The upper arm of a robot is an aluminium tube, and this part joins it to the shoulder housing. Heights are from the housing's face, positive toward the tube.

- Housing: socket 132 mm across and 16 mm deep, with eighteen radial M5 screws at −7 mm, every 20° from 10°. A 3.1 mm slot at 180° takes a 3 mm pin at −4 mm.
- A cover band runs on past the face to +3.4 mm, on a diameter of 147 mm.
- Tube: 108 mm outside. It starts at +13 mm and is bored to 103 mm for 27 mm. It is bonded on, with two 4 mm cross pins at +27 mm, at 0° and 180°.
- A bundle of ten wires passes through and is taped inside.
- Bending moment: 585 N m in the hardest stop.
- 1,500 a year, indoors.

The moment has to pass from eighteen screws on a 132 mm circle into a thin tube of 108 mm. I turn the part from thick 6061 tube, which leaves the middle open for the wires.

The spigot is 131.94 mm across and 15 mm long. Its wall is 10 mm, so each M5 screw finds nearly two diameters of thread. Outside, a land of 147 mm runs to +3.8 mm for the cover band; then a rim and a cone lead down to the tube.

The sleeve is 102.8 mm across and leaves 0.1 mm a side for epoxy. Over 26 mm of length, 585 N m shears the bond at 585,000 / (π × 51.4² × 26) = 2.7 MPa. Structural epoxy on abraded aluminium bears over 15 MPa, so the bond can carry the moment alone. It has to: the two pins would at best take 585,000 / 103 = 5.7 kN each, which presses the tube's 2.5 mm wall at 570 MPa, far more than aluminium bears. They only keep the tube from slipping off if the bond lets go, so both faces must be abraded and degreased before bonding. The sleeve's wall is 3.5 mm and bends at about 22 MPa at its root. The tube butts on a shoulder at +13 mm, which sets the arm's length.

CAD program (CadQuery, mm):

```python
"""Shoulder tube end."""

import cadquery as cq

EDGE = 0.5  # lead-in chamfers
SLIP_FIT = 0.06
LAND = 3.8  # LAND: where the land for the cover band ends
NECK_STEP = 1.5
CLOCK_D = 3
CLOCK_Z = 4

# The large joint; z = 0 is the housing's face, and z runs toward the tube.
JOINT_D = 150
SOCKET_D, SPIGOT = 132, 15
RADIAL_Z, RADIALS, RADIAL_PITCH, RADIAL = 7, 18, 20, 5
DISH_D = 112

UPPER_D = 108
UPPER_WALL = 3
END_SLEEVE, END_WALL, LOCK_D, LOCK_Z = 26, 3.5, 4, 14
SEAT_CUT = 0.5
BOND_LINE = 0.1
RIM, LENGTH = 8, 13

neck_r = JOINT_D / 2 - NECK_STEP
rim_r = neck_r + 1
dish_r = DISH_D / 2
spigot_r = (SOCKET_D - SLIP_FIT) / 2
sleeve_r = UPPER_D / 2 - UPPER_WALL + SEAT_CUT - BOND_LINE
bore_r = sleeve_r - END_WALL
top = LENGTH + END_SLEEVE

body = (
    cq.Workplane("XZ")
    .polyline([
        (dish_r, 0.3 - SPIGOT), (dish_r + 0.3, -SPIGOT),
        (spigot_r - EDGE, -SPIGOT), (spigot_r, EDGE - SPIGOT),
        (spigot_r, 0), (neck_r, 0), (neck_r, LAND), (rim_r, LAND), (rim_r, RIM),
        (UPPER_D / 2, LENGTH), (sleeve_r, LENGTH),
        (sleeve_r, top - 1), (sleeve_r - 1, top),
        (bore_r + EDGE, top), (bore_r, top - EDGE),
        (bore_r, RIM + 2), (dish_r, 2),
    ])
    .close()
    .revolve(360, (0, 0, 0), (0, 1, 0))
)

# A coupling's screws: two rows of nine, which close to an even circle with the clocking pin midway between two screws.
depth = (SOCKET_D - DISH_D) / 2 + 1
screw_hole = cq.Solid.makeCylinder(RADIAL / 2, depth, cq.Vector(0, 0, 0), cq.Vector(-1, 0, 0))
screw_holes = (
    cq.Workplane("XY", origin=(0, 0, -RADIAL_Z))
    .polarArray(SOCKET_D / 2, RADIAL_PITCH / 2, 360, RADIALS)
    .eachpoint(lambda loc: screw_hole.moved(loc))
)
clock_hole = (
    cq.Workplane("YZ", origin=(-SOCKET_D / 2, 0, -CLOCK_Z))
    .circle(CLOCK_D / 2)
    .extrude(depth)
)
lock_holes = (
    cq.Workplane("YZ", origin=(0, 0, LENGTH + LOCK_Z))
    .circle(LOCK_D / 2)
    .extrude(sleeve_r + 1, both=True)
)

result = body.cut(screw_holes).cut(clock_hole).cut(lock_holes)
```
